Users of a robot arm sometimes add their own hose or cable for a special tool. They need guides along the upper arm, which is a smooth aluminium tube of 108 mm outside diameter. Two guides sit on each arm.

Each must hold a bundle up to 30 mm thick beside the tube, free to slide lengthwise as the joints move. The guide itself must stay put, but allow being turned or shifted along the tube with a common screwdriver. The tube must not be drilled or scratched. During assembly its ends are still open, so the guide may be slid on from there. Coolant spray reaches it. Plan for 200 a year.

The guide is a slit collar with a loop on one side and a clamping ear on the other, in one piece. PA12 doesn't scratch the tube and stands coolant. At 200 a year it is printed from powder, which makes the closed loop without a mould.

The collar is 17 wide and 9 thick, with a 108 bore. It is too stiff to spring over the tube, so it goes on from the end. A 3 mm slit runs through the ear, and one 3.9 × 19 tapping screw draws it shut. The ear has a 4.5 clearance hole on the head's side and a 3.1 core hole beyond the slit, where the screw bites 8.5 deep. The head is sunk in a 7.6 recess. How firmly the collar grips is still to be tested.

The loop's centre is 82 from the tube's axis. Its 38 opening lets a 30 bundle slide, and its rim is 6 thick. The opening's edges are rounded to a radius of 2.5 at both ends, as square ones would chafe a hose or cable that slides over them at every move.

CAD program (CadQuery, mm):

```python
"""Upper arm cable clamp."""

import cadquery as cq

UPPER_TUBE = (108, 3)
CLAMP_W, CLAMP_T, LOOP_D, LOOP_AT, CLAMP_SLIT = 17, 9, 50, 82, 3
LOOP_EDGE_R = 2.5  # at both ends of the loop's opening, where the cable slides
CLEAR = {3: 3.4, 4: 4.5, 5: 5.5, 6: 6.6, 8: 9, 10: 11}


def clamp_screw_at(tube):
    return -tube[0] / 2 - CLAMP_T / 2 - 1


def make_cable_clamp(tube):
    """A slit collar with a guide loop for an outer tool cable."""
    r = tube[0] / 2
    x = clamp_screw_at(tube)
    loop_r = LOOP_D / 2 - 6
    screw_block = cq.Workplane("XY").box(CLAMP_T + 3, 28, CLAMP_W).edges("|Z").fillet(2).translate((x, 0, 0))
    clamp = (
        cq.Workplane("XY")
        .circle(r + CLAMP_T)
        .extrude(CLAMP_W / 2, both=True)
        .union(cq.Workplane("XY").center(LOOP_AT / 2, 0).box(LOOP_AT, LOOP_D / 2, CLAMP_W))
        .union(cq.Workplane("XY").center(LOOP_AT, 0).circle(LOOP_D / 2).extrude(CLAMP_W / 2, both=True))
        .union(screw_block)
        .cut(cq.Workplane("XY").center(LOOP_AT, 0).circle(loop_r).extrude(CLAMP_W, both=True))
        .cut(cq.Workplane("XY").circle(r).extrude(CLAMP_W, both=True))
        .cut(cq.Workplane("XY").center(-r, 0).box(2 * r, CLAMP_SLIT, 2 * CLAMP_W))
    )
    clamp = (
        clamp.edges()
        .filter(lambda e: e.geomType() == "CIRCLE" and abs(e.radius() - loop_r) < 0.01)
        .fillet(LOOP_EDGE_R)
    )
    return (
        clamp.cut(cq.Workplane("XZ", origin=(x, r, 0)).circle(CLEAR[4] / 2).extrude(r))
        .cut(cq.Workplane("XZ", origin=(x, r, 0)).circle(7.6 / 2).extrude(r - 9))
        .cut(cq.Workplane("XZ", origin=(x, 0, 0)).circle(3.1 / 2).extrude(r))
    )


result = make_cable_clamp(UPPER_TUBE)
```
